Three small screws hold a belt pulley on the end of its shaft. This piece goes under their heads and spreads their force over the pulley's thin web.

- Screws: M2.5 × 8 cap screws on a Ø6.6 circle, 120° apart, with heads Ø4.5. The pulley's web is 2.5 mm thick, and at least 3 mm of screw must reach the shaft's thread.
- Each screw pulls about 1.5 kN.
- Six holes in the pulley's face, which should stay open, begin 6.95 mm from the axis.
- Turns at up to 5,235 rpm in dry air, under a cover 10 mm away from the pulley's face.

A round disc keeps the balance at 5,235 rpm and is quick to turn from bar. C45 is stiff enough to join the three heads' forces into one pressed area, and blackening is enough under a dry cover.

The diameter is 12.5 mm. It carries the heads whole, since they reach 5.55 mm from the axis, and stays 0.7 mm clear of the pulley's open holes. At 2 mm thick it leaves 8 − 2 − 2.5 = 3.5 mm of screw in the shaft.

Three drilled holes of 2.9 mm pass the screws. The heads stand 1.2 mm apart on its flat face.

CAD program (FreeCAD, mm):

```python
"""Pulley clamp disc. z runs along the shaft's axis: the disc lies on the pulley's face at z = -50, and the screws' heads press on it at z = -52."""

import math
import FreeCAD as App
import Part
from FreeCAD import Vector

EDGE = 0.3  # lead-in on turned edges
CLEAR = {2.5: 2.9, 3: 3.4, 4: 4.5, 6: 6.6}  # ISO 273 medium
FAR = 80  # long enough for the screw holes to pass right through the disc
PULLEY5_Z = -50
PULLEY_DISC_D, PULLEY_DISC_Z = 12.5, -52
PULLEY_SCREW_PCD = 6.6
PULLEY_SCREWS = [0, 120, 240]


def polar(r, angle):
    return r * math.cos(math.radians(angle)), r * math.sin(math.radians(angle))


def circle_of(pcd, angles):
    return [polar(pcd / 2, a) for a in angles]


disc = Part.makeCylinder(PULLEY_DISC_D / 2, PULLEY5_Z - PULLEY_DISC_Z, Vector(0, 0, PULLEY_DISC_Z))
disc = disc.makeChamfer(EDGE, [e for e in disc.Edges if isinstance(e.Curve, Part.Circle)])

holes = [
    Part.makeCylinder(CLEAR[2.5] / 2, FAR, Vector(x, y, -FAR))
    for x, y in circle_of(PULLEY_SCREW_PCD, PULLEY_SCREWS)
]

result = disc.cut(holes)
Part.show(result)
```
